240 a year: a closure for the rear of a round, dry housing in the sea at 300 m, 3.0 MPa.

Datum is the housing's rear face on its axis. The housing is hard-anodised aluminium, 78 mm outside with a 62 mm bore, and has four M4 threads on a 70 mm circle. A circuit board lies 13 mm inside the rear face.

The closure carries one M16x1.5 connector with an 8 mm thread, a hexagon 22 mm across flats and 7 mm high, and a face O-ring. Its axis must be square to the housing's, 20 mm behind the datum. The fitter plugs the connector's lead into the board before closing, so 100 mm of spare lead has to coil up inside, in turns of about 35 mm diameter.

The spare lead decides the shape. The cap is a cup with a room 40 mm across and 29 mm deep behind the datum, where the lead coils.

It is turned from 6061-T6 and hard anodised like the housing. The outside is 60 mm across. The floor is 9 mm thick and sees about 1.24 x 3.0 x (20 / 9)² = 18 MPa.

A flat is milled 27 mm from the axis for the connector's O-ring. Towards the flange it reaches 13 mm from the connector's axis, enough for the hexagon, and it leaves 7 mm of wall for the thread. The flat alone is not enough for the key: a 22 mm socket is about 30 mm across, and the flange begins 14 mm from the connector's axis and stands 5 mm higher than the hexagon. So the flat has a spot face 32 mm across round the thread, at the same depth, which clears the socket by 1 mm; this takes 2 mm off the flange between two screws and leaves 4 mm there. At the other end the flat runs out over the cap's rear edge, where the spot face would otherwise leave a sharp ridge about 1 mm wide.

A 9 mm spigot enters the bore with a 2 mm O-ring in a groove 1.5 mm deep, squeezed by about a quarter. Outside pressure presses the cap on with 3.0 x π x 31² = 9 kN, so the four M4 screws only hold it at the surface. Their heads sit on a 6 mm flange, clear of the cup.

CAD program (build123d, mm):

```python
"""End cap."""

from collections import namedtuple
from math import acos, cos, radians, sin, tan
from build123d import *

UP = (0, 0, 1)
STARBOARD = (-1, 0, 0)
PITCH = {3: 0.5, 4: 0.7, 5: 0.8, 6: 1, 8: 1.25, 12: 1.5, 16: 1.5, 24: 1.5}  # fine from M12, for connectors
CLEAR = {3: 3.4, 4: 4.5, 5: 5.5, 6: 6.6, 8: 9, 12: 13.5}
SINK = {3: 6.72, 5: 11.2, 6: 13.44, 8: 17.92}  # ISO 10642
POINT = 118  # drill point angle
LEAD_IN = 0.5
Bore = namedtuple("Bore", "at along d depth thread sink", defaults=(0, 0))


def clear(at, along, m, depth, sunk=False):
    return Bore(at, along, CLEAR[m], depth + 1, sink=SINK[m] if sunk else 0)


def tapped(at, along, m, thread):
    return Bore(at, along, m, thread + 2.5 * PITCH[m], thread)


def circle(radius, count, first=0):
    return [(radius * cos(radians(first + k * 360 / count)), radius * sin(radians(first + k * 360 / count))) for k in range(count)]


def oblong(x0, x1, y0, y1, r=0):
    return [(x0, y0, r), (x1, y0, r), (x1, y1, r), (x0, y1, r)]


def about(centre, half):
    return (centre - half, centre + half)


CAN_R = 39
CAN_BORE_R = 31
CAN_SCREW_R = 35
SPIGOT_L = 9
GROOVE_W = 2.7
GROOVE_DEPTH = 1.5
FIT = 0.025  # off the radius of a spigot
CAP_FLANGE, CAP_R, CAP_L, CAP_ROOM_R, CAP_FLAT, CAP_PORT_Z = 6, 30, 38, 20, 27, 20
SOCKET_M = 16


def outline(corners, lift=lambda x, y: 0):
    """A closed wire through (x, y, corner radius)."""
    points, bends = [Vector(*c[:2]) for c in corners], []
    for k, p in enumerate(points):
        r = corners[k][2] if len(corners[k]) > 2 else 0
        a, b = (points[k - 1] - p).normalized(), (points[(k + 1) % len(points)] - p).normalized()
        half = acos(max(-1, min(1, a.dot(b)))) / 2
        bend = [p + a * (r / tan(half)), p + (a + b).normalized() * (r / sin(half) - r), p + b * (r / tan(half))] if r else [p]
        bends.append([Vector(q.X, q.Y, lift(q.X, q.Y)) for q in bend])
    edges = []
    for bend, following in zip(bends, bends[1:] + bends[:1]):
        if len(bend) > 1:
            edges.append(Edge.make_three_point_arc(*bend))
        if (following[0] - bend[-1]).length > 1e-6:
            edges.append(Edge.make_line(bend[-1], following[0]))
    return Wire(edges)


def sketch(corners, plane=Plane.XY):
    return plane * Face(outline(corners))


def slab(corners, start, end, plane=Plane.XY, mode=Mode.ADD):
    """Extrudes an outline from one height over its plane to another."""
    return extrude(sketch(corners, plane.offset(start)), amount=end - start, dir=plane.z_dir, mode=mode)


def turned(profile, plane=Plane.XY, mode=Mode.ADD):
    """Revolves (radius, height, corner radius) about the plane's normal."""
    return revolve(plane * sketch(profile, Plane.XZ), Axis(plane.origin, plane.z_dir), mode=mode)


def facing(at, normal):
    return Plane(origin=at, z_dir=normal)


def drill(bores):
    """Cuts drilled, tapped and countersunk holes."""
    cutters = []
    for b in bores:
        r = b.d / 2
        core = r - PITCH[b.d] / 2 if b.thread else r
        mouth = [(b.sink / 2, 0), (r, b.sink / 2 - r)] if b.sink else [(r, 0)]
        step = [(r, b.thread), (core, b.thread)] if b.thread else []
        profile = [(0, 0), *mouth, *step, (core, b.depth), (0, b.depth + core / tan(radians(POINT / 2)))]
        cutters.append(facing(b.at, b.along) * Solid.revolve(sketch(profile, Plane.XZ), 360, Axis.Z))
    add(cutters, mode=Mode.SUBTRACT)


def groove(r, middle):
    """An O-ring groove in a profile that rises along an outer face."""
    return [(r, middle - GROOVE_W / 2), (r - GROOVE_DEPTH, middle - GROOVE_W / 2), (r - GROOVE_DEPTH, middle + GROOVE_W / 2), (r, middle + GROOVE_W / 2)]


CAN_SCREWS = circle(CAN_SCREW_R, 4, 45)
SPIGOT_R = CAN_BORE_R - FIT


def flange(r, start, end):
    return [(r - LEAD_IN, start), (r, start + LEAD_IN), (r, end - LEAD_IN), (r - LEAD_IN, end)]


def spigot(r, length):
    """Rises from z = 0, with its O-ring groove and lead-in."""
    return [(r, 0), *groove(r, SPIGOT_L / 2), (r, length - 1), (r - 0.4, length)]


CAP_FLOOR = 9 - CAP_L
END_CAP = [(0, -CAP_L), (CAP_R, -CAP_L, 6), (CAP_R, -CAP_FLANGE), *flange(CAN_R, -CAP_FLANGE, 0), *spigot(SPIGOT_R, SPIGOT_L), (26, SPIGOT_L), (26, 2), (CAP_ROOM_R, -4), (CAP_ROOM_R, CAP_FLOOR), (0, CAP_FLOOR)]
CAP_FLAT_Z = (-CAP_L, 13 - CAP_PORT_Z)  # runs out over the rear edge
CAP_SPOT_R = 16  # room for a 22 mm socket on the connector's hexagon
CAP_SCREW_HOLES = [clear((x, y, -CAP_FLANGE), UP, 4, CAP_FLANGE) for x, y in CAN_SCREWS]
CAP_PORT = tapped((CAP_FLAT, 0, -CAP_PORT_Z), STARBOARD, SOCKET_M, 12)

with BuildPart() as cap:
    turned(END_CAP)
    slab(oblong(CAP_FLAT, CAN_R, *about(0, CAP_R)), *CAP_FLAT_Z, mode=Mode.SUBTRACT)
    turned(oblong(0, CAP_SPOT_R, CAP_FLAT - CAN_R - 1, 0), facing(CAP_PORT.at, STARBOARD), Mode.SUBTRACT)  # spot face, into the flange
    drill(CAP_SCREW_HOLES + [CAP_PORT])

result = cap.part
```
